This is the middle of a waterproof servo's case, 200,000 a year. x runs from its centre, z from the floor.
- Top case and cover: joints at z 23.9 and 6.4, footprint 40 x 20 mm, 2 mm screws on 35.6 x 15.6. Gaskets 0.8 wide, 1.2 high, squeezed a fifth; the cover's tongue enters 0.5.
- Motor: 17 across, x -9.7, face at z 22.4, with a boss 5 across and 1.5 high and a 1.6 hole 6 off centre. Its 4.1 pinion reaches z 26.4.
- Gear pins, 1.47: at x -0.7, below z 24.8, under a 15.1 wheel; at x -9.85, below z 30.5, inside a turning cup of 8 bore.
- Output bearing 6 x 10 x 2.5: x 10, underside z 27.7, inner ring fixed, 170 N sideways.
- Potentiometer under it: 9.5 square, 3 mm shaft upward, screws at y ±6.4.
- Board: 16.4 wide, top at z 5.2, edge notches at x 6.

One part has to place the motor, both pins and the output, so I mould it in one piece from PA6-GF30, with 0.55° of draft on the side walls.

The motor stands in a round pocket, and a 1.55 mm peg in its face hole sets its angle. A hood 7.2 across covers the motor pinion and passes inside the 8 mm cup. Its inside ends at z 26.8, 0.4 above the pinion, and the end pin's socket starts 1 mm higher. One side of the hood is cut flat so that the first wheel can be lowered past it.

The bearing sits on a hollow post with three braces. Flats on its 6.1 mm seat leave crush ribs, which take up moulding tolerance. The 3.1 mm bore guides the potentiometer's shaft.

Both gasket grooves are 1.0 wide and run inside the screws, so the screw holes need no seal. The upper is 0.96 deep; the lower adds 0.5 for the tongue, and round the motor the can is its inner wall. Two ribs down the long walls end in seats for the board, with keys for its notches.

The part in CadQuery (millimetres):

```python
"""Middle case."""

import math
import cadquery as cq

CASE_L, CASE_W, CORNER_R = 40, 20, 1.3  # at the upper seam
DRAFT, INSIDE_R = 0.55, 0.35
LOWER_SEAM_Z = 6.4
UPPER_SEAM_Z = 23.9
SCREW_X = 35.6
SCREW_Y = 15.6
SCREW_CLEAR_D = 2.15
UPPER_CORNER, LOWER_CORNER, POST_R = 5.9, 6.1, 2.6
GASKET_FITTED = 0.96
GROOVE_W = 1
UPPER_RIM, LOWER_RIM, INNER_LIP = 0.65, 0.5, 0.7
TONGUE_H, SPIGOT_PLAY, LEAD_IN = 0.5, 0.1, 0.3
BOARD_ROOM_INSET = LOWER_RIM + GROOVE_W + INNER_LIP
LOWER_GROOVE_H = TONGUE_H + GASKET_FITTED
MOTOR_PINION, WHEEL_1 = (11, 0.3, 0.4, 0.02), (49, 0.3, -0.4, 0.04)
PINION_1, WHEEL_2 = (10, 0.3, 0.4, 0.02), (51, 0.3, -0.4, 0.04)
OUTPUT_X, OUTPUT_CENTRES = 10, 10.7  # the output's axis, and its distance from the centre pin
CENTRE_X = OUTPUT_X - OUTPUT_CENTRES
END_X = CENTRE_X - (PINION_1[0] + WHEEL_2[0]) * WHEEL_2[1] / 2
MOTOR_X = CENTRE_X - (MOTOR_PINION[0] + WHEEL_1[0]) * WHEEL_1[1] / 2
GEAR_GAP = 0.35
GEAR_1_Z = 24.8
WHEEL_1_T = 1
WHEEL_2_T = 1.2
CUP_ROOF = 1.7
OUTPUT_T = 4.5
GEAR_2_Z, CUP_H = GEAR_1_Z + WHEEL_1_T + GEAR_GAP, WHEEL_2_T + GEAR_GAP + OUTPUT_T
OUTPUT_Z = GEAR_2_Z + WHEEL_2_T + GEAR_GAP
PINION_2_Z = GEAR_2_Z + CUP_H - CUP_ROOF
PIN_D, PIN_PRESS, PIN_BOSS_D = 1.47, 0.015, 3.4
SOCKET_D = PIN_D - PIN_PRESS
CENTRE_PIN_Z = 22.6
END_PIN_Z = 27.8
BEARING = (6, 10, 2.5)
POST_PRESS = 0.1
CRUSH_RIBS = 6
CRUSH_RIB_H = 0.12
CEILING_Z, DECK_Z, POCKET_Z = 22.4, 24.7, 13
MOTOR_POCKET_D, POCKET_R, PARTITION_T, SENSOR_ROOM_X, LIP_END_X = 17.35, 0.7, 1.1, -2.6, -6.2
HOOD_D, HOOD_FLAT, HOOD_ROOF_Z, HOOD_Z = 7.2, 1.45, 26.8, 27.9
WELL_D, WELL_Z, THRUST_PAD_D = 15.4, 24.5, 3.2
POST_FOOT_D, POST_HOLE_D, POST_RIB_T, POST_RIB_L, POST_RIB_H = 6.6, 3.1, 1.2, 5.5, 2.5
MOTOR_HOLE_D, POST_TOP_Z = 5.1, OUTPUT_Z + BEARING[2] - 0.1
PEG_Y, PEG_D, PEG_H = 6, 1.55, 1.2  # clocks the motor by a hole in its face
POT_FRAME_T, POT_PLAY, POT_BOSS_W, POT_SCREW_Y, POT_PILOT_D = 1, 0.2, 3.6, 6.4, 1.2
MOTOR_D = 17
MOTOR_L = 17
POT_W = 9.5
POT_H = 4.5
POT_EAR_T = 0.6
POT_Z = CEILING_Z - POT_PLAY
POT_SEAT_H = CEILING_Z - POT_Z + POT_H - POT_EAR_T
POT_SCREW_L = 4
BOARD_W = 16.4
BOARD_T = 0.8
INSULATOR_T = 0.2
BOARD_Z = CEILING_Z - MOTOR_L - INSULATOR_T
SEAT_X = 6
SEAT_Y = 6.9
SEAT_T = 1.2
BOARD_NOTCH_DEPTH = 0.6
SLOPE = math.tan(math.radians(DRAFT))


def level(z, x=0, y=0):
    return cq.Workplane("XY", origin=(x, y, z))


def left_of(x):
    """A block that fills all the space to the left of x."""
    return cq.Workplane("XY").box(2 * CASE_L, 2 * CASE_W, 4 * CASE_L).translate((x - CASE_L, 0, 0))


def swell(z):
    """How far the drafted side walls stand outside the nominal footprint at height z."""
    return (UPPER_SEAM_Z - z) * SLOPE


def rounded_rect(length, width, r):
    return cq.Sketch().rect(length, width).vertices().fillet(r).reset()


def seal_outline(inset):
    """The footprint with its corners cut clear of the screw posts, moved in by inset."""
    return (
        cq.Sketch()
        .rect(CASE_L - 2 * inset, CASE_W - 2 * inset)
        .vertices()
        .chamfer(UPPER_CORNER - inset * (2 - math.sqrt(2)))
        .reset()
        .vertices()
        .fillet(POST_R - inset)
        .reset()
    )


def lower_outline(inset):
    """The same for the lower joint, which runs round the motor in a half circle."""
    x, y = CASE_L / 2 - inset, CASE_W / 2 - inset
    corner = LOWER_CORNER - inset * (2 - math.sqrt(2))
    return (
        cq.Sketch()
        .segment((MOTOR_X, y), (x - corner, y))
        .segment((x, y - corner))
        .segment((x, corner - y))
        .segment((x - corner, -y))
        .segment((MOTOR_X, -y))
        .arc((MOTOR_X - y, 0.0), (MOTOR_X, y))
        .assemble()
        .vertices("not <X")
        .fillet(POST_R - inset)
        .reset()
    )


def sensor_room_outline(inset, r):
    """The lower outline's part beyond the motor's partition, with its narrow ends rounded by r."""
    x, y = CASE_L / 2 - inset, CASE_W / 2 - inset
    corner = LOWER_CORNER - inset * (2 - math.sqrt(2))
    partition_r = MOTOR_POCKET_D / 2 + PARTITION_T
    # Both roundings of an end are centred at round_x, one by the wall and one by the partition
    round_x = SENSOR_ROOM_X + r
    wall_y = y - r
    partition_y = math.sqrt((partition_r + r) ** 2 - (round_x - MOTOR_X) ** 2)
    turn = math.atan2(partition_y, round_x - MOTOR_X)
    mid_x, mid_y = r * math.cos(turn / 2), r * math.sin(turn / 2)
    end_x, end_y = r * math.cos(turn), r * math.sin(turn)
    diagonal = r * math.sqrt(0.5)
    return (
        cq.Sketch()
        .segment((round_x, y), (x - corner, y))
        .segment((x, y - corner))
        .segment((x, corner - y))
        .segment((x - corner, -y))
        .segment((round_x, -y))
        .arc((round_x - diagonal, -wall_y - diagonal), (SENSOR_ROOM_X, -wall_y))
        .segment((SENSOR_ROOM_X, -partition_y))
        .arc((round_x - mid_x, mid_y - partition_y), (round_x - end_x, end_y - partition_y))
        .arc((MOTOR_X + partition_r, 0.0), (round_x - end_x, partition_y - end_y))
        .arc((round_x - mid_x, partition_y - mid_y), (SENSOR_ROOM_X, partition_y))
        .segment((SENSOR_ROOM_X, wall_y))
        .arc((round_x - diagonal, wall_y + diagonal), (round_x, y))
        .assemble()
        .vertices(">X or >>X[-2]")
        .fillet(POST_R - inset)
        .reset()
    )


def revolved(points):
    """A closed (radius, z) outline revolved about z."""
    return cq.Workplane("XZ").polyline(points).close().revolve(360, (0, 0, 0), (0, 1, 0))


def bore(d, depth, lead=LEAD_IN):
    """The room of a round hole with its lead-in, from its mouth at z = 0 upward."""
    return revolved([(0, 0), (d / 2 + lead, 0), (d / 2, lead), (d / 2, depth), (0, depth)])


groove_top, waist = LOWER_SEAM_Z + LOWER_GROOVE_H, (LOWER_SEAM_Z + UPPER_SEAM_Z) / 2

# Walls, the gear deck, which is the top case's spigot, and the upper gasket's groove round it
grow = swell(LOWER_SEAM_Z)
case = (
    level(LOWER_SEAM_Z)
    .placeSketch(rounded_rect(CASE_L + 2 * grow, CASE_W + 2 * grow, CORNER_R + grow))
    .extrude(UPPER_SEAM_Z - LOWER_SEAM_Z, taper=DRAFT)
)
spigot = (
    level(UPPER_SEAM_Z)
    .placeSketch(seal_outline(UPPER_RIM + GROOVE_W))
    .extrude(DECK_Z - UPPER_SEAM_Z)
    .faces(">Z")
    .edges()
    .chamfer(LEAD_IN)
)
groove = (
    level(UPPER_SEAM_Z)
    .placeSketch(seal_outline(UPPER_RIM))
    .extrude(-GASKET_FITTED)
    .cut(level(UPPER_SEAM_Z).placeSketch(seal_outline(UPPER_RIM + GROOVE_W)).extrude(-GASKET_FITTED))
)
case = case.union(spigot).cut(groove)

# Lower gasket's groove. Its inner lip ends at the motor, whose can is the inner wall from there on.
case = case.cut(level(LOWER_SEAM_Z).placeSketch(lower_outline(LOWER_RIM)).extrude(LOWER_GROOVE_H))
case = case.newObject(case.faces("<Z").val().innerWires()[0].Edges()).chamfer(LEAD_IN / 2)
lip = (
    level(LOWER_SEAM_Z)
    .placeSketch(lower_outline(LOWER_RIM + GROOVE_W))
    .extrude(LOWER_GROOVE_H)
    .cut(left_of(LIP_END_X))
)
case = case.union(lip)

# Board room, round motor pocket, and sensor room, whose partition thickens under the centre pin
board_room = (
    level(LOWER_SEAM_Z)
    .placeSketch(lower_outline(BOARD_ROOM_INSET))
    .extrude(POCKET_Z - LOWER_SEAM_Z, taper=DRAFT)
)
pocket = (
    level(groove_top, MOTOR_X)
    .circle(MOTOR_POCKET_D / 2)
    .extrude(CEILING_Z - groove_top, taper=DRAFT)
    .faces(">Z")
    .edges()
    .fillet(POCKET_R)
)
pocket_lead = (
    bore(MOTOR_D, 2 * LEAD_IN, LEAD_IN + SPIGOT_PLAY)
    .translate((MOTOR_X, 0, POCKET_Z))
    .cut(left_of(MOTOR_X + MOTOR_D / 4))
)
room_h = CEILING_Z - POCKET_Z
pin_boss = cq.Solid.makeCone(
    PIN_BOSS_D / 2 + room_h * SLOPE,
    PIN_BOSS_D / 2,
    room_h,
    cq.Vector(CENTRE_X, 0, CEILING_Z),
    cq.Vector(0, 0, -1),
)
sensor_room = (
    level(POCKET_Z)
    .placeSketch(sensor_room_outline(BOARD_ROOM_INSET + (POCKET_Z - LOWER_SEAM_Z) * SLOPE, 0.5))
    .extrude(room_h, taper=DRAFT)
    .cut(cq.Workplane(obj=pin_boss))
    .faces(">Z")
    .edges()
    .fillet(INSIDE_R)
)
case = case.cut(board_room).cut(pocket).cut(pocket_lead).cut(sensor_room)

# Peg that clocks the motor
peg = (
    level(CEILING_Z, MOTOR_X, PEG_Y)
    .circle(PEG_D / 2)
    .extrude(PEG_H, both=True)
    .faces("<Z")
    .edges()
    .chamfer(LEAD_IN)
)
case = case.union(peg)

# Two ribs down the long walls end in the board's seats, each with a key for its notch
key_y, rib_y = BOARD_W / 2 - BOARD_NOTCH_DEPTH + SPIGOT_PLAY, CASE_W / 2 - LOWER_RIM - GROOVE_W - SPIGOT_PLAY
rise = (CEILING_Z - BOARD_Z) * SLOPE
foot = BOARD_Z - BOARD_T
key = (
    cq.Workplane("YZ", origin=(SEAT_X, 0, 0))
    .polyline([(key_y, BOARD_Z), (key_y, foot + LEAD_IN), (key_y + LEAD_IN, foot), (rib_y, foot), (rib_y, BOARD_Z)])
    .close()
    .extrude(SEAT_T / 2, both=True)
)
seat = (
    level(CEILING_Z, SEAT_X, (SEAT_Y + rib_y) / 2)
    .rect(SEAT_T + 2 * rise, rib_y - SEAT_Y + 2 * rise)
    .extrude(BOARD_Z - CEILING_Z, taper=DRAFT)
    .union(key)
)
case = case.union(seat).union(seat.mirror("XZ"))

# Square pocket and screw bosses for the potentiometer, which bears on its ears alone
pot_seat_z = CEILING_Z - POT_SEAT_H
frame_w = POT_W + POT_PLAY + 2 * POT_FRAME_T
frame = (
    level(CEILING_Z, OUTPUT_X)
    .placeSketch(rounded_rect(frame_w, frame_w, POT_FRAME_T))
    .extrude(-POT_SEAT_H, taper=DRAFT)
)
bosses = (
    level(CEILING_Z, OUTPUT_X)
    .rect(POT_BOSS_W, CASE_W - BOARD_ROOM_INSET)
    .extrude(-POT_SEAT_H, taper=DRAFT)
)
pot_w = POT_W + POT_PLAY + 2 * POT_SEAT_H * SLOPE
pot_pocket = (
    level(pot_seat_z, OUTPUT_X)
    .placeSketch(rounded_rect(pot_w, pot_w, 0.4))
    .extrude(POT_SEAT_H, taper=DRAFT)
)
case = case.union(frame.union(bosses)).cut(pot_pocket)
reach = POT_W / 2 + POT_PLAY
case = case.edges(
    cq.selectors.BoxSelector(
        (OUTPUT_X - reach, -reach, pot_seat_z - 0.01), (OUTPUT_X + reach, reach, pot_seat_z + 0.01)
    )
).chamfer(LEAD_IN)
case = case.cut(
    level(pot_seat_z, OUTPUT_X)
    .pushPoints([(0, -POT_SCREW_Y), (0, POT_SCREW_Y)])
    .circle(POT_PILOT_D / 2)
    .extrude(POT_SCREW_L)
)

# Hood over the motor pinion, which carries the end pin; its flat lets gear 1 pass from above
flat_x = END_X + HOOD_FLAT
beyond_flat = (
    cq.Workplane("XZ")
    .polyline(
        [
            (flat_x, DECK_Z),
            (END_X + HOOD_D, DECK_Z),
            (END_X + HOOD_D, PINION_2_Z),
            (flat_x - (PINION_2_Z - DECK_Z) * SLOPE, PINION_2_Z),
        ]
    )
    .close()
    .extrude(HOOD_D, both=True)
)
hood = (
    level(DECK_Z, END_X)
    .circle(HOOD_D / 2)
    .extrude(HOOD_Z - DECK_Z, taper=DRAFT)
    .union(level(HOOD_Z, END_X).circle(PIN_BOSS_D / 2).extrude(PINION_2_Z - HOOD_Z, taper=DRAFT))
    .cut(beyond_flat)
)
case = case.union(hood).cut(bore(MOTOR_HOLE_D, HOOD_ROOF_Z - CEILING_Z).translate((MOTOR_X, 0, CEILING_Z)))

# Well and thrust pad of gear 1, and the seats of both pins
case = case.cut(level(WELL_Z, CENTRE_X).circle(WELL_D / 2).extrude(DECK_Z - WELL_Z))
case = case.union(level(WELL_Z, CENTRE_X).circle(THRUST_PAD_D / 2).extrude(GEAR_1_Z - WELL_Z))
for x, mouth, floor in ((CENTRE_X, GEAR_1_Z, CENTRE_PIN_Z), (END_X, PINION_2_Z, END_PIN_Z)):
    socket = bore(SOCKET_D, mouth - floor).rotate((0, 0, 0), (1, 0, 0), 180)
    case = case.cut(socket.translate((x, 0, mouth)))

# Braced post for the lower bearing. Flats on its seat leave crush ribs between them; one runs on down past gear 1.
seat_r = (BEARING[0] + POST_PRESS) / 2
post_foot = cq.Solid.makeCone(
    POST_FOOT_D / 2 + (OUTPUT_Z - DECK_Z) * SLOPE,
    POST_FOOT_D / 2,
    OUTPUT_Z - DECK_Z,
    cq.Vector(OUTPUT_X, 0, DECK_Z),
)
braces = (
    level(DECK_Z, OUTPUT_X)
    .polarArray(0, -90, 180, 3)
    .box(POST_RIB_L, POST_RIB_T, POST_RIB_H, centered=(False, True, False))
)
flats = (
    level(OUTPUT_Z, OUTPUT_X)
    .polarArray(seat_r - CRUSH_RIB_H, 0, 360, CRUSH_RIBS)
    .box(seat_r, seat_r, BEARING[2], centered=(False, True, False))
)
bearing_seat = (
    level(OUTPUT_Z, OUTPUT_X)
    .circle(seat_r)
    .extrude(POST_TOP_Z - OUTPUT_Z)
    .faces(">Z")
    .edges()
    .chamfer(LEAD_IN)
    .cut(flats)
)
post = (
    cq.Workplane(obj=post_foot)
    .union(braces)
    .union(bearing_seat)
    .cut(left_of(OUTPUT_X - seat_r + CRUSH_RIB_H))
)
case = case.union(post)

# The post's bore centres the potentiometer's shaft
height = POST_TOP_Z - CEILING_Z
mouth_r = POST_HOLE_D / 2 + height * SLOPE
shaft_mouth = cq.Vector(OUTPUT_X, 0, CEILING_Z)
case = case.cut(cq.Workplane(obj=cq.Solid.makeCone(mouth_r, POST_HOLE_D / 2, height, shaft_mouth)))
case = case.cut(
    cq.Workplane(obj=cq.Solid.makeCone(mouth_r + LEAD_IN, mouth_r - LEAD_IN, 2 * LEAD_IN, shaft_mouth))
)

# Screw holes, cored from both ends
r, height = SCREW_CLEAR_D / 2, waist - LOWER_SEAM_Z
end_r = r + height * SLOPE
screw_hole = revolved([(0, -height), (end_r, -height), (r, 0), (end_r, height), (0, height)])
for x in (-SCREW_X / 2, SCREW_X / 2):
    for y in (-SCREW_Y / 2, SCREW_Y / 2):
        case = case.cut(screw_hole.translate((x, y, waist)))

result = case
```
